A robot's cast aluminium upper arm has an opening near each end of one flat side, for its wiring. Design the cover for that side, 200 a year.

Take the shoulder joint's axis as x = 0 and the arm's flat face as z = 0. The face is bounded by a circle of 54 mm radius at x = 0, one of 47 mm at x = 400, and their common tangents. It has M3 threads at (−30, ±33), (110, ±36), (290, ±33) and (435, ±20). At x = 400 a circuit board with its plugs stands up to 12 mm out of the face, within a 66 mm circle; one plug and the wires reach on along the middle, to x = 350.

The cover is seen from everywhere in the treatment room, gets wiped daily and is knocked now and then. It comes off for service. Rooms may reach 45 °C.

The cover is half a metre long, always in view and full of screw bosses, so it is injection moulded in ABS, in a plain two-part mould. It follows the arm's outline and stands 27 mm high with a 2.5 mm wall, which clears the board easily. A 23 mm rounding leaves no hard edge to knock against, and the sides have 1° of draft.

Eight screws sit in deep bosses with 4 mm of plastic under each head. The outermost are 465 mm apart, and a cover this long varies with shrinkage and warmth. So the holes are slots, 4.8 by 3.4 mm, long in the arm's direction: each screw has 0.75 mm of play either way along the arm, where its 5.5 mm head meets the boss's 7 mm bore, and only 0.2 mm across. From 20 to 45 °C the cover outgrows the aluminium arm by about 0.8 mm between the outermost screws, or 0.4 mm at each end. The other 0.35 mm takes an error of 0.15% in the shrinkage.

Four shallow flutes, 1.1 mm deep, run along the outside and fade out at both ends.

CAD program (build123d, mm):

```python
"""Upper arm cover."""

import math
from functools import cache
from typing import NamedTuple
from build123d import *

UPPER_ARM = 400
DRAFT, RIB_DRAFT = 1, 0.7  # of moulded walls and ribs
CAP_WALL = 2.5
COVER_HEIGHT, COVER_EDGE, COVER_RIBS = 27, 23, (-16, -6, 6, 16)


class LongLink(NamedTuple):
    """Upper arm or forearm: X along it, Z from the cover's face toward the barrels. Pairs: the driven end, the far end."""
    length: int
    radii: tuple  # of the barrels at the cover
    seams: tuple  # their radii at the seams
    heights: tuple  # from the cover's face to the joint seats
    windows: tuple  # under the cover
    beam: tuple  # x, half width, depth
    screws: tuple  # of the cover: x, y to either side


UPPER = LongLink(UPPER_ARM, (54, 47), (53, 46), (71, 76), (70, 74),
                 ((0, 52, 66), (35, 51.5, 66), (56, 51, 62), (80, 50.5, 58), (130, 50, 57), (200, 48.5, 56), (270, 47.5, 55), (320, 46.5, 55), (342, 46, 59), (356, 45.5, 67), (375, 45, 71), (400, 44.5, 71)),
                 ((-30, 33), (110, 36), (290, 33), (435, 20)))
UP = (0, 0, 1)
CLEAR = {2.5: 2.9, 3: 3.4, 4: 4.5, 5: 5.5, 6: 6.6, 8: 9}


def frame(origin, z=UP, x=None):
    return Location(Plane(origin, x_dir=x, z_dir=z))


def turned(profile):
    """The solid of a half section, given as (diameter, z)."""
    return Solid.revolve(Face(Wire.make_polygon([(d / 2, 0, z) for d, z in profile])), 360, Axis.Z)


def hull(r0, r1, length, z=0):
    """The outline round a circle at the origin and one at x = length."""
    way = math.copysign(1, length)
    s = (r0 - r1) / length
    c = math.sqrt(1 - s * s)
    a, b = [Vector(r0 * s, r0 * c * k, z) for k in (1, -1)], [Vector(length + r1 * s, r1 * c * k, z) for k in (1, -1)]
    return Face(Wire([Edge.make_three_point_arc(a[0], (-way * r0, 0, z), a[1]), Edge.make_line(a[1], b[1]),
                      Edge.make_three_point_arc(b[1], (length + way * r1, 0, z), b[0]), Edge.make_line(b[0], a[0])]))


def drafted(plan, start, end, inset=0.0, edge=0.0, draft=DRAFT):
    """A moulded body that narrows from z = start to z = end, where its edge is rounded; plan(inset, z) gives its outline."""
    solid = Solid.make_loft([plan(inset + abs(z - start) * math.tan(math.radians(draft)), z).outer_wire() for z in (start, end)], ruled=True)
    return solid.fillet(edge, solid.faces().sort_by(Axis.Z)[-1 if end > start else 0].edges()) if edge else solid


def boss(d, tip, root):
    """A moulded post, or the steel that cores one; d is at its tip."""
    way = Vector(root) - Vector(tip)
    return Solid.make_cone(d / 2, d / 2 + way.length * math.tan(math.radians(RIB_DRAFT)), way.length, Plane(tip, z_dir=way))


def spindle(d, start, end, taper):
    """A rod with pointed ends, which cuts a groove that fades out."""
    way = Vector(end) - Vector(start)
    return frame(start, way) * turned([(0, 0), (0.3 * d, 0), (d, taper), (d, way.length - taper), (0.3 * d, way.length), (0, way.length)])


def cut(*solids):
    add(list(solids), mode=Mode.SUBTRACT)


CAP_GRIP = 4  # plastic under a cover screw's head


def cover_screws(link):
    return [(x, side * y, 0) for x, y in link.screws for side in (1, -1)]


def cover_body(link, wall=0.0):
    plan = lambda inset, z: hull(link.radii[0] - inset, link.radii[1] - inset, link.length, z)
    return drafted(plan, 0, wall - COVER_HEIGHT, wall, COVER_EDGE - wall)


def long_cover(link):
    r0, r1 = link.radii
    with BuildPart() as cover:
        add(cover_body(link))
        cut(cover_body(link, CAP_WALL).cut(*[boss(10.5, p, (*p[:2], -COVER_HEIGHT)) for p in cover_screws(link)]))
        cut(*[boss(7, (x, y, -CAP_GRIP), (x, y, -COVER_HEIGHT - 1)) for x, y, _ in cover_screws(link)])
        with BuildSketch(), Locations(*cover_screws(link)):
            SlotOverall(CLEAR[3] + 1.4, CLEAR[3])  # for the shrinkage over its length
        extrude(amount=-CAP_GRIP, mode=Mode.SUBTRACT)
        for y in COVER_RIBS:  # flutes
            z = -COVER_HEIGHT - 5.9
            cut(spindle(14, (2 * abs(y) - 30, y, z), (link.length + 30 - 2 * abs(y), y * r1 / r0, z), 60))
    return cover.part


@cache
def make_upper_arm_cover():
    return long_cover(UPPER)


result = make_upper_arm_cover()
```
